Where an actuator's square-bored tube stands on its gearbox, the joint must keep out water jets and keep in grease, from -20 to 60 °C. The faces are held 2.5 mm apart by four steel distance pieces, 9 mm across, at (±22, ±30) from the tube's axis, and these take all the bolt load. A round spigot of 47.6 mm passes through the middle. The gearbox face measures 55.5 x 73.5 mm, and between y = ±27 its sides bulge to x = -34.4 and +37.7. The tube's end is 54 x 70 mm with a 48 mm square room, and a rail on one side reaches x = 32. Plan for 6,000 a year.

Since the distance pieces carry the bolts, the seal itself can be soft. Nitrile stands grease and this temperature range. At 3 mm free thickness it is squeezed to 2.5 mm, or 17%, enough to follow an extruded tube's sawn end.

The outline is 55.6 x 73.6 mm, with both sides bulging to 34.7 mm. That covers the tube's rail, and because the shape is symmetric the gasket can go on either way round. The bore is 48 mm, a loose fit on the spigot.

The four holes are 8.7 mm, 0.3 mm under the distance pieces, so the rubber holds them in place while the tube is lowered on. Only about 1.5 mm of rubber remains between these holes and the outer edge. A cutting die would tear so thin a web in 3 mm rubber, so the gasket is moulded.

CAD program (build123d, mm):

```python
"""Tube gasket."""

from build123d import *

BOLTS = [(x, y) for x in (-22, 22) for y in (-30, 30)]
CUSHION = 3
SPACER_D = 9
BOX_X = 28
BOX_Y = 37
CROWN_Y = 27
PAD_CROWN = 34.7
TUBE_ROOM = 48  # width of the tube's square room; the gasket's round bore has the same size


def pad_outline(crown, corner=4, inset=0):
    """The gasket's outline: a rounded rectangle whose long sides, at -x and +x, bulge."""
    x, y = BOX_X - inset, CROWN_Y
    with BuildSketch() as sketch:
        RectangleRounded(2 * x, 2 * (BOX_Y - inset), corner)
        with BuildLine():
            ThreePointArc((x, -y), (crown, 0), (x, y))
            Line((x, y), (-x, y))
            ThreePointArc((-x, y), (-PAD_CROWN, 0), (-x, -y))
            Line((-x, -y), (x, -y))
        make_face()
        fillet([v for v in sketch.vertices() if abs(abs(v.Y) - y) < 0.01], 5)
    return sketch.sketch


outline = pad_outline(PAD_CROWN, inset=0.2)
hole = TUBE_ROOM
thickness = CUSHION
bolt_hole = SPACER_D - 0.3

with BuildPart() as plate:
    extrude(outline, thickness, dir=(0, 0, 1))
    Hole(hole / 2)
    with Locations(*BOLTS):
        Hole(bolt_hole / 2)

result = plate.part
```
